- Holds two position switches and the electrical socket on top of an air-operated vacuum valve.
- Datum: cylinder top z = 0, stem axis x = y = 0. M3 tapped holes at (−24.5, ±22). Screw heads, 7 mm across, at (−17.5, ±30.3) stay reachable.
- A piston below rises to z = −1. Its 21 mm cam, fitted first, travels on the axis; the ramps gain 2.25 mm radius in 4 mm.
- Switches: 5.8 mm thick, centred on x = 0. M1.6 screw pairs, 6.5 mm apart vertically, centred at (y −21.8, z 13) and (21.8, 20.6); ±1 mm adjustment along y.
- Socket: 17.6 mm body facing −x, seated at x = −33, z = 15. M2 screws at (y 11.3, z 26.3) and (−11.3, 3.7). Its earth wire ends in an M3 ring.
- Room: x below 8; cap roof z = 31.3, socket opening 30.4 mm wide.
- 150 N along the plug; 80 °C. Removed for hotter bakes, refitted without resetting switches.
- 1,500 a year.

Socket and switches need upright faces, at x = −33 and 2.9. One 2 mm S235 sheet, laser cut and bent twice, gives both without special tooling. Black zinc keeps off rust.

The plug's 150 N acts 14 mm above the base's mid-plane, on a fold 21.25 mm wide: 2,100 N·mm / 14.2 mm³ = 148 MPa, against 235 MPa yield. In 1.5 mm sheet it would be 268 MPa.

The fold stops short of one corner because the socket's lower screw, at z = 3.7, would sit half in the bend. A slit leaves that corner flat.

The switch posts stand 23 mm apart, 1 mm clear of the cam each side. The base is open between them, so the wired bracket slides in sideways. At 52 mm wide it passes the screw heads with 0.8 mm each side.

Slots 2 × 4 mm let each switch be set. The 3.1 mm foot holes on M3 screws let the switches shift about 0.15 mm, skew included, which moves the click 0.15 × 4 / 2.25 = 0.27 mm.

A 3 mm hole takes a flush clinch stud for the earth ring, clear of the piston.

The part in CadQuery (millimetres):

```python
"""Bracket."""

from math import cos, radians, sin
import cadquery as cq

SCREW = 3
SMALL_SCREW = 2
CAM_D = 21
SHEET, BEND_R = 2, 1.6
PANEL_X, PANEL_W, PANEL_H = -33, 29.5, 29
SOCKET_Z = 15
SOCKET_EAR_R = 16
PANEL_HOLE = 18
TAB_Y, TAB_LOW, TAB_SLIT = -8.5, 1, 4.6  # the panel's corner stays flat under the socket's lower screw
SW_T = 5.8
SW_PITCH = 6.5
SW_HOLE = 2
SW_SET, SHUT_Z, OPEN_Z = 11.3, 13, 20.6  # cam to screws, and heights: each roller ends on a ramp and clicks 0.5 before the stop
SW_ADJUST = 1  # each way in slots: a switch is set on the cam, 0.3 past its click
SW_Y = CAM_D / 2 + SW_SET
BASE_X, BASE_W, BASE_ROUND = -28.5, 52, 4
FOOT_HOLE = 3.1  # close on its screws, so that the bracket goes back as it was set
POST_X, POST_GAP, POST_H = SW_T / 2, CAM_D + 2, 27
EARTH = (-14, 20)


def polar(radius, angles):
    return [(radius * cos(radians(a)), radius * sin(radians(a))) for a in angles]


FEET = [(BASE_X + BASE_ROUND, side * (BASE_W / 2 - BASE_ROUND)) for side in (1, -1)]
EARS = polar(SOCKET_EAR_R, (135, 315))
PANEL = cq.Plane(origin=(PANEL_X, 0, SOCKET_Z), xDir=(0, -1, 0), normal=(-1, 0, 0))
SWITCHES = [(-SW_Y, SHUT_Z), (SW_Y, OPEN_Z)]
SWITCH_HOLES = [(y, z + dz) for y, z in SWITCHES for dz in (-SW_PITCH / 2, SW_PITCH / 2)]

back = POST_X + SHEET
channel = (
    cq.Workplane("XZ")
    .polyline([(PANEL_X, 0), (back, 0), (back, POST_H), (POST_X, POST_H), (POST_X, SHEET),
               (PANEL_X + SHEET, SHEET), (PANEL_X + SHEET, PANEL_H), (PANEL_X, PANEL_H)])
    .close()
    .extrude(BASE_W / 2, both=True)
    .edges("|Y").edges(">>Z[1]").fillet(BEND_R)
    .edges("|Y").edges("<Z").fillet(BEND_R + SHEET)
)
plan = (
    cq.Workplane("XY")
    .rect(-2 * BASE_X, BASE_W)
    .extrude(PANEL_H)
    .edges("|Z").fillet(BASE_ROUND)
    .union(cq.Workplane("XY").rect(-2 * PANEL_X, PANEL_W).extrude(PANEL_H))
    .cut(cq.Workplane("XY").center(POST_GAP / 2, 0).slot2D(2 * POST_GAP, POST_GAP).extrude(PANEL_H))
)
slit = (
    cq.Workplane("YZ", origin=(PANEL_X, TAB_Y + SHEET, TAB_SLIT))
    .rect(-PANEL_W, -PANEL_H, centered=False)
    .extrude(BASE_X - PANEL_X)
)
tab = (
    cq.Workplane("YZ", origin=(PANEL_X, TAB_Y, TAB_SLIT))
    .rect(-(PANEL_W / 2 + TAB_Y), -(TAB_SLIT - TAB_LOW), centered=False)
    .extrude(SHEET)
)

bracket = (
    channel.intersect(plan)
    .cut(slit)
    .union(tab)
    .cut(cq.Workplane("XY").pushPoints(FEET).circle(FOOT_HOLE / 2).extrude(SHEET))
    .cut(cq.Workplane(PANEL).circle(PANEL_HOLE / 2).extrude(-SHEET))
    .cut(cq.Workplane(PANEL).pushPoints(EARS).circle(SMALL_SCREW / 2).extrude(-SHEET - 1))
    .cut(cq.Workplane("XY").center(*EARTH).circle(SCREW / 2).extrude(SHEET))
    .cut(
        cq.Workplane("YZ", origin=(POST_X, 0, 0))
        .pushPoints(SWITCH_HOLES)
        .slot2D(2 * SW_ADJUST + SW_HOLE, SW_HOLE)
        .extrude(SHEET)
    )
)

result = bracket
```
